The travel of a balanced arm ends when a buffer on its gas spring's rod meets an adjustable threaded bush. The collar carries that bush on the spring's tube.
- Tube: 22 mm across, with an M18 x 1 nose 5.5 mm long beyond a flat shoulder. Its flat eye sits in a fork, so it can be fitted only two ways round, half a turn apart.
- Bush: M12 x 1 outside, on the spring's axis, set by hand. It must keep its setting under knocks, yet turn when wanted.
- The 8 mm chromed rod passes through the bush; nothing may rub on it.
- End load: 1.05 kN along the axis, toward the tube.
- A slotted link passes close above, so the round body may be 24 mm across at most. Anything that stands out must point to the side, about 25° below level.
- 150 a year, in a workshop with resin drips.

The collar needs two threads in line and a way to brake the bush, so it is turned and tapped from 6061-T6 bar, 23 mm across and 16 mm long.

One end has the M18 x 1 thread and is screwed on to within 0.5 mm of the tube's shoulder. The stop load passes through that thread: over the 5 mm engaged, counting half of its cylinder, 141 mm² bear 7 MPa in shear, and 6061-T6 yields at about 160 MPa. The other end has M12 x 1 over 8 mm.

To hold the setting, an M5 thread enters from the side at 11.5 mm, in the middle of the bush's thread. A nylon-tipped set screw presses there on the bush, never on the rod, and its drag is set once with a lock nut. A milled flat, 0.8 mm deep, gives that nut a seat; the collar is mounted with it facing the side, 25° below level. Tight on the shoulder, the collar would stop at whatever angle the threads' starts give. So it is backed off by up to half a turn until the flat faces that way, with the tube turned half over if that is nearer, and thread locker holds it there.

The wall over the large thread is 2.5 mm, and 1.7 mm at the flat. After tumbling the collar is powder coated, with its three threads plugged.

The model, in CadQuery:

```python
"""Spring collar. Screws on the gas spring's nose and carries the stop bush, which a nylon-tipped screw keeps from turning. Nothing touches the rod."""

import cadquery as cq

PITCH = {2: 0.4, 3: 0.5, 4: 0.7, 5: 0.8, 6: 1, 8: 1.25, 10: 1.5}
COLLAR_D = 23
COLLAR_L = 16
COLLAR_THREAD = 18
DRAG_SCREW_AT = 11.5
STOP_BUSH_THREAD = 12

COLLAR_FLAT = COLLAR_D / 2 - 0.8
COLLAR_ROOM = 8
DRAG_SCREW = 5

# Body with the stop bush's thread, broken at the edges
collar = (
    cq.Workplane("XY")
    .circle(COLLAR_D / 2)
    .extrude(COLLAR_L)
    .faces("<Z or >Z")
    .edges()
    .chamfer(0.6)
    .cut(cq.Workplane("XY").circle(STOP_BUSH_THREAD / 2).extrude(COLLAR_L))
    .faces(">Z")
    .edges(cq.selectors.RadiusNthSelector(0))
    .chamfer(0.3)
)

# Thread for the gas spring's nose, with its core drilling running on to the room's end
collar = collar.cut(cq.Workplane("XY").circle((COLLAR_THREAD - 1) / 2).extrude(COLLAR_ROOM))
collar = collar.cut(cq.Workplane("XY").circle(COLLAR_THREAD / 2).extrude(6.5))

# Flat and drag screw
side = cq.Workplane("YZ", origin=(COLLAR_FLAT, 0, DRAG_SCREW_AT))
collar = collar.cut(side.rect(2 * COLLAR_D, 2 * COLLAR_L).extrude(2))
collar = collar.cut(side.circle(DRAG_SCREW / 2).extrude(-(COLLAR_FLAT - 4)))

result = collar
```
